- The turning output of a robot's wrist joint: it joins the gear to the next link. Three per robot, 600 a year.
- Datum: the next link's port face. The port has a 58 mm bore, 6.3 deep, and ten M3 hexagon screws on a 68 circle with 7 mm washers. The screws are already in place and can be reached only from the side. On two of the three links the bore is only a ring groove: within 47 mm, ribs stand level with the port face.
- The joint's housing, 84 across, starts 9 mm from the datum and must turn freely.
- A split ring of 77 mm bore, under a rubber band, closes this seam. It lies round the part's edge.
- An M3 set screw in the port, midway between two of those screws and 3.5 mm below its face, fixes the angle.
- Gear: its output face is 10 mm from the datum, with a 27 mm pilot bore and eight M4 threads on a 39 circle.
- A tube of 13 mm passes through the middle. Its collar, 25 x 2, lies on the port side, held by four M2.5 on a 19.6 circle.
- Torque 70 N m at peak. Each M3 pulls with 2.1 kN.
- Fitters must be able to part the joint with a spanner.

Because the screws already stand in the port, the flange goes over them: ten 7.4 mm eyes pass the washers, and a 12° twist brings 3.4 mm slots under them. Friction then holds 10 x 2,100 x 0.15 x 0.034 = 107 N m, against 70 at peak.

Each washer rests only on the edges beside its slot, at about 100 MPa. 7075-T6 bears that with plenty in hand. The disc is 4 mm thick, which leaves 5 mm of the 9 mm seam for heads and spanner.

It is turned from bar, so that the 57.9 mm spigot and the 26.96 mm gear pilot run true to each other, and then milled. A notch in the spigot, 0.1 mm wider than the set screw, fixes the angle.

The M4 heads are sunk 4.4 mm from the port side, and the tube's collar lies in a recess 4.5 deep, so neither stands past the port face. The M2.5 heads on the collar end level with that face, as 2 + 2.5 = 4.5 mm, with nothing to spare over the ribs. The drawings must therefore give the recess 4.5 +0.1/0 and the collar 2 0/-0.1. Black anodising protects the edge that shows when the seam is opened.

The part in CadQuery (millimetres):

```python
"""Small flange."""

from math import cos, radians, sin
import cadquery as cq

r = 41
disc, screw, screw_r, keyhole, pilot_r = 4, 3, 34, 7.4, 29
gear_z, race_r = 10, 25
hub_screw, hub_screw_r = 4, 19.5
tube_r = 6.5
PORT_SCREWS, TWIST, CLOCK_AT, CLOCK_PLAY = 10, 12, 108, 0.1  # bayonet coupling; the angle of its set screw, and its play in the notch
SPIGOT_WALL = 2.5
PILOT_PLAY = 0.05
CLOSE_PLAY = 0.02
TUBE_SEAT = 4.5
HUB_PILOT_H = 2
BAND_ROOM = 2.5
disc_r, spigot_h = r - BAND_ROOM, screw + 3
hub_pilot_r = tube_r + 7
CLEARANCE = {3: 3.4, 4: 4.5}
COUNTERBORE = {4: 8}


def polar(r, angle):
    return r * cos(radians(angle)), r * sin(radians(angle))


def flange_section():
    """Half the section of the flange, from corners (radius, z)."""
    spigot, bore, pilot = pilot_r - PILOT_PLAY, tube_r + 0.1, hub_pilot_r - CLOSE_PLAY
    spigot_bore, seat, top = spigot - SPIGOT_WALL, tube_r + 6, gear_z + HUB_PILOT_H
    return cq.Workplane("XZ").polyline([
        (spigot_bore, -spigot_h), (spigot - 0.5, -spigot_h), (spigot, 0.5 - spigot_h), (spigot, 0),
        (disc_r - 0.3, 0), (disc_r, 0.3), (disc_r, disc),
        (race_r - 0.5, disc), (race_r - 0.5, gear_z), (pilot, gear_z),
        (pilot, top - 0.3), (pilot - 0.3, top), (bore, top),
        (bore, TUBE_SEAT + 0.3), (bore + 0.3, TUBE_SEAT), (seat, TUBE_SEAT),
        (seat, 0.3), (seat + 0.3, 0), (spigot_bore, 0),
    ]).close()


def keyhole_slot():
    half = CLEARANCE[screw] / 2
    inner, outer = screw_r - half, screw_r + half
    x, y = polar(screw_r, TWIST)
    dx, dy = polar(half, TWIST + 90)
    return (
        cq.Workplane("XY")
        .moveTo(inner, 0)
        .threePointArc((screw_r, -half), (outer, 0))
        .threePointArc(polar(outer, TWIST / 2), polar(outer, TWIST))
        .threePointArc((x + dx, y + dy), polar(inner, TWIST))
        .threePointArc(polar(inner, TWIST / 2), (inner, 0))
        .close()
        .extrude(disc)
    )


def holes(r, first, count, d, depth, z=0):
    """Like holes on a circle, going up from z."""
    return (
        cq.Workplane("XY", origin=(0, 0, z))
        .polarArray(r, first, 360, count)
        .circle(d / 2)
        .extrude(depth)
    )


piece = flange_section().revolve(360, (0, 0, 0), (0, 1, 0))

slot = keyhole_slot()
for k in range(PORT_SCREWS):
    piece = piece.cut(slot.rotate((0, 0, 0), (0, 0, 1), (180 + 360 * k) / PORT_SCREWS))

clock_notch = (
    cq.Workplane("XY", origin=(0, 0, -spigot_h))
    .moveTo(pilot_r - 1.25, 0)
    .rect(4, screw + CLOCK_PLAY)
    .extrude(spigot_h - 1)
    .rotate((0, 0, 0), (0, 0, 1), CLOCK_AT)
)
keyhole_eyes = holes(screw_r, 180 / PORT_SCREWS + TWIST, PORT_SCREWS, keyhole, disc)
hub_holes = holes(hub_screw_r, 22.5, 8, CLEARANCE[hub_screw], gear_z)
hub_sinks = holes(hub_screw_r, 22.5, 8, COUNTERBORE[hub_screw], hub_screw + 0.4)
tube_seat_holes = holes(tube_r + 3.3, 0, 4, 2.5, gear_z + HUB_PILOT_H - TUBE_SEAT, TUBE_SEAT)

result = (
    piece
    .cut(clock_notch)
    .cut(keyhole_eyes)
    .cut(hub_holes)
    .cut(hub_sinks)
    .cut(tube_seat_holes)
)
```
